- Ring round a spray tank's filler neck that anchors the cap's rubber tether, so the cap is never lost.
- Heights are from the neck's welding flange. The neck is 108 mm across. An undercut, 105.9 mm across, runs from 13 to 18 mm; above it comes the cap's thread, again 108 mm.
- The closed cap's mouth is at 18 mm, and its grip reaches 62.5 mm from the axis. Nothing may touch it.
- The tether's lower end is 1.5 mm thick, 11 mm wide, with a 4 mm hole. It lies level, 63.5 mm from the axis, its underside at 11 mm.
- It goes on from above, over the thread, without fasteners.
- Load: the hanging cap and a tug by hand. Pesticides, sun.
- 2,000 a year.

The undercut below the thread is a ready-made catch. The collar is a PP ring, 17.4 mm high, whose top carries an inward lip 107 mm across. Pushed over the 108 mm thread, it stretches by 1 mm, or 0.9 percent, which PP takes easily, and snaps in underneath. Its top then stays 0.6 mm below the cap's mouth.

A small shelf at 11 mm carries the tether. From it rises a stud with a 4.2 mm shank and a 7 mm mushroom head; the rubber's 4 mm hole is stretched over the head and cannot slip back. The stud ends at 15.2 mm, clear beneath the cap's grip.

Below the lip the ring's bore is 108.4 mm, an easy fit on the neck. Two long slots pierce the wall. Injection moulding forms them and the stud with two side cores.

CAD program (CadQuery, mm):

```python
"""Neck collar. The tether's ring; its lip snaps in under the neck's thread."""

import math
import cadquery as cq

COLLAR_Z = 394
NECK_D = 108
CAP_Z = 412
CAP_H = 23
TETHER_T = 1.5
TETHER_R = 15
TETHER_STUD = 63.5


def turned(profile, origin=(0, 0, 0)):
    """Revolves a profile of (radius, height) about the vertical through the origin."""
    return cq.Workplane("XZ", origin=origin).polyline(profile).close().revolve(360, (0, 0), (0, 1))


def pad(workplane, length, width, height, draft, radius):
    """A rounded rectangle raised from the workplane; it narrows by the draft."""
    ease = height * math.tan(math.radians(draft))
    base = cq.Sketch().rect(length, width).vertices().fillet(radius)
    top = cq.Sketch().rect(length - 2 * ease, width - 2 * ease).vertices().fillet(radius)
    return workplane.placeSketch(base, top.moved(cq.Location(cq.Vector(0, 0, height)))).loft(ruled=True)


TETHER_TOP, COLLAR_TOP = CAP_Z + CAP_H + 1.5, CAP_Z - COLLAR_Z - 0.6
COLLAR_LUG = TETHER_TOP - 2 * TETHER_R - TETHER_T - COLLAR_Z


def collar_slot():
    return pad(cq.Workplane("YZ", origin=(NECK_D / 2 - 4, 0, 7)), 32, 4.8, 40, -1, 2.2)


r, h, slot = NECK_D / 2 + 0.2, COLLAR_TOP, collar_slot()
collar = turned([(r + 0.35, 0), (r + 2.9, 0), (r + 2.5, h), (r - 0.7, h), (r - 0.7, h - 0.8), (r, h - 2.8)])

lug_start, lug_end = r + 0.8, TETHER_STUD + 4
lug = pad(
    cq.Workplane("XY", origin=(0, (lug_start + lug_end) / 2, COLLAR_LUG - 2.5)),
    12, lug_end - lug_start, 2.5, 1, 1,
)
stud = turned(
    [(0, 0), (2.1, 0), (2.1, TETHER_T + 0.2), (3.5, TETHER_T + 0.3), (3.5, 2.4), (1.5, 4.2), (0, 4.2)],
    (0, TETHER_STUD, COLLAR_LUG),
)

result = (
    collar.union(lug)
    .union(stud)
    .cut(slot)
    .cut(slot.rotate((0, 0, 0), (0, 0, 1), 180))
)
```
